This link holds a solar panel above a toy and lets a child tilt it. Datum: the hinge axis, midway between two sprung cheeks 6.6 mm apart.

**Below:** each cheek has a pip on the axis, 2.4 mm in diameter and 1.3 long. Under it is a shoe from 2.4 to 4 mm below the axis, 22° to either side. Free, the shoes reach to 1.75 mm from the middle. Each gives 24.5 N per mm, and must press with about 5 N for friction. The link goes in from the front, and a cheek may spread 0.75 mm at most.

**Above:** the panel housing seats 22.3 mm from the axis. Its socket is 4.6 × 3.2 mm and 7.2 deep, open at the top, and must let go at a firm pull.

Travel is 100° back and 25° forward, with stops. The panel's weight asks 2.8 mN m. 200,000 a year.

The lower end is a barrel 6.5 mm wide, with an eye for each pip. Each end of the barrel has a rebate whose floor is 1.95 mm from the middle. It pushes the shoe back by 0.2 mm: 0.2 × 24.5 = 4.9 N. Two shoes rubbing at a radius of 2.85 mm hold 2 × 4.9 × 0.3 × 2.85 = 8 mN m, nearly three times the panel's weight.

The rebate spans 169° and the shoe 44°, which leaves exactly the 125° of travel. Its ends are the stops.

On the rear side a groove ramps up to each eye, so that the pips climb it and spread the cheeks by 0.75 mm.

The shank is an I-section of 6 × 4.5 mm with a 1.2 mm web, stiff without a thick core. On top a tongue, 0.03 mm tight, splits into two prongs with 0.35 mm barbs that hook over the socket's rim.

It is moulded in ABS and parted through the web, so each half forms one groove and one eye without slides.

CAD program (FreeCAD, mm):

```python
"""Mast link."""

import math
import FreeCAD as App
import Part
from FreeCAD import Vector

WALL = 1.2
RIB = 1.1
SNUG = 0.03  # interference of the tongue in its socket, where whole faces bear and barbs hold the piece
LEAD_IN = 0.3
CLOSE_PLAY = 0.12  # on the diameter, between pip and eye
CHEEK_R = 3.3
FORK_GAP = 6.6
PIP_D, PIP_L = 2.4, 1.3
SHOE_HALF_ANGLE = 22
MAST_BACK, MAST_FORWARD = 100, 25  # degrees; forward it stops while the whole toy's weight is still 2 mm behind the axle of its drive wheels
LINK_W, LINK_T, LINK_L = 6, 4.5, 22.3
BARREL_W = FORK_GAP - 0.1
REBATE_R, REBATE_X = 2.25, BARREL_W / 2 - PIP_L  # its inner radius and its floor
SNAP_SPREAD = 0.75  # of each cheek, as its pip climbs the barrel's entry groove
TONGUE_W, TONGUE_T, TONGUE_L = 4.6, 3.2, 7.2
TONGUE_SOLID, TONGUE_BARB, TONGUE_HEAD_L = 3, 0.35, 1.8

X_AXIS = Vector(1, 0, 0)


def polar(radius, degrees):
    return radius * math.cos(math.radians(degrees)), radius * math.sin(math.radians(degrees))


def prism(points, x0, x1):
    """A prism from x0 to x1 on an outline of (y, z) points."""
    corners = [Vector(x0, y, z) for y, z in points]
    return Part.Face(Part.makePolygon(corners + corners[:1])).extrude(Vector(x1 - x0, 0, 0))


eye_r = (PIP_D + CLOSE_PLAY) / 2
barrel = Part.makeCylinder(CHEEK_R, BARREL_W, Vector(-BARREL_W / 2, 0, 0), X_AXIS)
barrel = barrel.makeFillet(0.3, [e for e in barrel.Edges if isinstance(e.Curve, Part.Circle)])

# what is cut from each end of the barrel
# the shoe's rebate
rear, front = MAST_BACK + SHOE_HALF_ANGLE - 90, -90 - SHOE_HALF_ANGLE - MAST_FORWARD
rebate = prism([(0, 0)] + [polar(2 * CHEEK_R, a) for a in (front, -90, -30, rear)], REBATE_X, REBATE_X + 2 * PIP_L)
rebate = rebate.cut(Part.makeCylinder(REBATE_R, 2 * PIP_L, Vector(REBATE_X, 0, 0), X_AXIS))
# the entry groove, which rises from the rebate's floor to the eye
crest = FORK_GAP / 2 - PIP_L + SNAP_SPREAD
outline = [(crest, 0), (crest, eye_r + 0.05), (REBATE_X, REBATE_R + 0.05), (FORK_GAP, REBATE_R + 0.05), (FORK_GAP, 0), (crest, 0)]
entry = Part.Face(Part.makePolygon([Vector(x, y, -eye_r - 0.05) for x, y in outline]))
entry = entry.extrude(Vector(0, 0, 2 * (eye_r + 0.05)))
# the eye for the fork's pip
eye = Part.makeCylinder(eye_r, BARREL_W / 2, Vector(WALL / 2, 0, 0), X_AXIS)
barrel_end = rebate.multiFuse([entry, eye]).removeSplitter()

# side view: a bar that blends into a round end
x, half_t = -LINK_W / 2, LINK_T / 2
end_r, blend_r = CHEEK_R - 0.05, 2
blend_y = half_t + blend_r
blend_angle = math.degrees(math.acos(blend_y / (end_r + blend_r)))
blend_z = polar(end_r + blend_r, blend_angle)[1]
round_y, round_z = polar(end_r, blend_angle)
mid_y, mid_z = polar(blend_r, blend_angle / 2)
mid_y, mid_z = blend_y - mid_y, blend_z - mid_z
side_view = Part.Wire([
    Part.Arc(Vector(x, -round_y, round_z), Vector(x, 0, -end_r), Vector(x, round_y, round_z)).toShape(),
    Part.Arc(Vector(x, round_y, round_z), Vector(x, mid_y, mid_z), Vector(x, half_t, blend_z)).toShape(),
    Part.LineSegment(Vector(x, half_t, blend_z), Vector(x, half_t, LINK_L)).toShape(),
    Part.LineSegment(Vector(x, half_t, LINK_L), Vector(x, -half_t, LINK_L)).toShape(),
    Part.LineSegment(Vector(x, -half_t, LINK_L), Vector(x, -half_t, blend_z)).toShape(),
    Part.Arc(Vector(x, -half_t, blend_z), Vector(x, -mid_y, mid_z), Vector(x, -round_y, round_z)).toShape(),
])
link = Part.Face(side_view).extrude(Vector(LINK_W, 0, 0))
link = link.makeFillet(0.25, [e for e in link.Edges if e.BoundBox.XLength < 0.01 and e.CenterOfMass.z < LINK_L - 0.1])
link = link.fuse(barrel).removeSplitter()

# a tongue with two barbed prongs that a firm pull frees
y, top = (TONGUE_T + SNUG) / 2, TONGUE_L + TONGUE_HEAD_L
half = [(y, 0), (y, TONGUE_L), (y + TONGUE_BARB, TONGUE_L + 0.5), (y - LEAD_IN, top),
        (RIB / 2, top), (RIB / 2, TONGUE_SOLID)]
tongue = prism(half + [(-a, b) for a, b in reversed(half)], -TONGUE_W / 2, TONGUE_W / 2)
tongue.translate(Vector(0, 0, LINK_L))
link = link.fuse(tongue).removeSplitter()

groove_z = CHEEK_R + 0.9
for groove_x in (-WALL / 2 - LINK_W, WALL / 2):  # an I-section
    link = link.cut(Part.makeBox(LINK_W, LINK_T - 2 * RIB, LINK_L - WALL - groove_z,
                                 Vector(groove_x, -LINK_T / 2 + RIB, groove_z)))
link = link.cut(barrel_end)
link = link.cut(barrel_end.mirror(Vector(0, 0, 0), X_AXIS))

result = link.removeSplitter()
Part.show(result)
```
